A flexible braid brings 250 A to one moving contact of a two-pole contactor. This part connects the braid to the contact.

Datum: the M8 bolt on the contact's upper face. "Back" means toward the contact's pivot, and "right" is as seen from the pivot.
- The contact is 25 mm wide. A horn of the same width lies on top of the joint, under the same bolt.
- A 3 mm pin, 29 mm back, and a 6 mm peg, 21 mm back, pass through the joint.
- The braid has 75 mm² of copper. Its compacted end is round, 11 mm in diameter and 33 mm long, lies parallel to the contact and leaves toward the back.
- The braid's other end is fixed 35 mm to the right of the datum. It should hang in one plane, without sideways pull.
- The joint must run no hotter than the braid, in 40 °C air.
- Order quantity: 1,000 a year.

The lug has to turn a flat bolted joint into a round crimp, 250 A all day. I cut it from 3 mm copper sheet, curl one end into a ferrule and tin it. That makes lug and ferrule one piece, with no extra joint to heat up.

- **Flat:** 46 × 25 mm, clamped between contact and horn over the contact's full width.
- **Holes:** 9 mm for the bolt, 6.6 mm for the peg and 3.4 mm for the pin, which stops the lug turning about its single bolt.
- **Neck:** 33 mm wide, so it has 33 × 3 = 99 mm² and carries 2.5 A/mm². The braid carries 250 / 75 = 3.3 A/mm².
- **Ferrule:** curled through 305° to an 11 mm bore, 33 mm long, so it grips the whole compacted end when crimped.
- **Offset:** its axis lies 36 mm to the right, within 1 mm of the braid's fixed end, so the loop hangs almost in one plane.

The model, in CadQuery:

```python
"""Shunt lug front.

The origin lies on the contact's upper face, 64 mm back from the M8 bolt.
x points away from the pivot, -y to the right and z up, out of that face.
"""

import cadquery as cq

CLEAR = {3: 3.4, 5: 5.5, 6: 6.6, 8: 9, 10: 11, 16: 17.5}  # ISO 273 clearance holes
BAR_W = 25
SHOE_X = 43
FINGER_BOLT = 64
KEY_PIN_D = 3
KEY_PIN_X = 35
LUG_T, LUG_X, FERRULE_X, FERRULE_Y, FERRULE_R, FERRULE_WRAP = 3, (30, 76), (25, 58), 36, 5.5, 305

ferrule_w = FERRULE_X[1] - FERRULE_X[0]
ferrule_mid = sum(FERRULE_X) / 2

tail = (
    cq.Workplane("XY")
    .moveTo(ferrule_mid, -FERRULE_Y / 2)
    .rect(ferrule_w, FERRULE_Y)
    .extrude(LUG_T)
)

lug = (
    cq.Workplane("XY")
    .moveTo(sum(LUG_X) / 2, 0)
    .rect(LUG_X[1] - LUG_X[0], BAR_W)
    .extrude(LUG_T)
    .edges("|Z")
    .fillet(1)
    .union(tail)
)

for x, size in ((KEY_PIN_X, KEY_PIN_D), (SHOE_X, 6), (FINGER_BOLT, 8)):
    lug = lug.cut(cq.Workplane("XY").moveTo(x, 0).circle(CLEAR[size] / 2).extrude(LUG_T))

# the ferrule is curled shut and crimped on the braid
ferrule = (
    cq.Workplane("XZ", origin=(0, -FERRULE_Y, 0))
    .moveTo(ferrule_mid, LUG_T / 2)
    .rect(ferrule_w, LUG_T)
    .revolve(FERRULE_WRAP, (0, -FERRULE_R, 0), (1, -FERRULE_R, 0))
)

result = lug.union(ferrule)
```
